We need a small label blank that fits two places on a vibration table: the painted steel front of its base, and the front edge of its sliding aluminium plate. That makes 50 a year.

- Both places have two blind holes, 2 mm across and 3.5 mm deep, 55 mm apart on a level line.
- The plate's edge is 48 mm high with 1 mm chamfers, and the holes lie at mid-height. The label must stay within the flat.
- That edge shakes at up to 2000 Hz, straight toward and away from the label's face, so the label's own inertia pulls at its fixings.
- Mineral oil runs near both places, and they are wiped often. Temperature 10 to 45 °C.

Shaking pulls the label straight off its fixings, so it should weigh little. In 1 mm aluminium it comes to 1,900 mm³ × 0.0027 g/mm³ = 5 g. Alloy 5052-H32 is cut from sheet, tumbled to take off the burrs and anodised black, which protects the surface from wiping.

The outline is an oval of four arcs, 64 × 38 mm. On the sliding plate's edge it leaves 4 mm of the flat free above and below. There is no corner for a rag to catch.

Two 2.5 mm holes lie on the long axis, 55 mm apart. The end arcs have a radius of 13.5 mm, and 3.25 mm of metal remains outside each hole. Grooved pins, 2 mm thick and 4 mm long, go through them 3 mm deep into the blind holes. Their 3.5 mm heads cover the clearance.

The part in CadQuery (millimetres):

```python
"""Oval plate. A four-arc oval."""

import math

import cadquery as cq

SIGNS = (1, -1)
OVAL_W, OVAL_H, OVAL_R, OVAL_PINS = 64, 38, 13.5, 55
LABEL_T = 1
LABEL_HOLE = 2.5
OVAL_HOLES = [(s * OVAL_PINS / 2, 0) for s in SIGNS]

end, rise = OVAL_W / 2 - OVAL_R, OVAL_H / 2 - OVAL_R
angle = math.atan2((end**2 - rise**2) / (2 * rise), end)
x, y = end + OVAL_R * math.cos(angle), OVAL_R * math.sin(angle)

plate = (
    cq.Workplane("XY")
    .moveTo(x, -y)
    .threePointArc((OVAL_W / 2, 0), (x, y))
    .threePointArc((0, OVAL_H / 2), (-x, y))
    .threePointArc((-OVAL_W / 2, 0), (-x, -y))
    .threePointArc((0, -OVAL_H / 2), (x, -y))
    .close()
    .pushPoints(OVAL_HOLES)
    .circle(LABEL_HOLE / 2)
    .extrude(LABEL_T)
)

result = plate
```
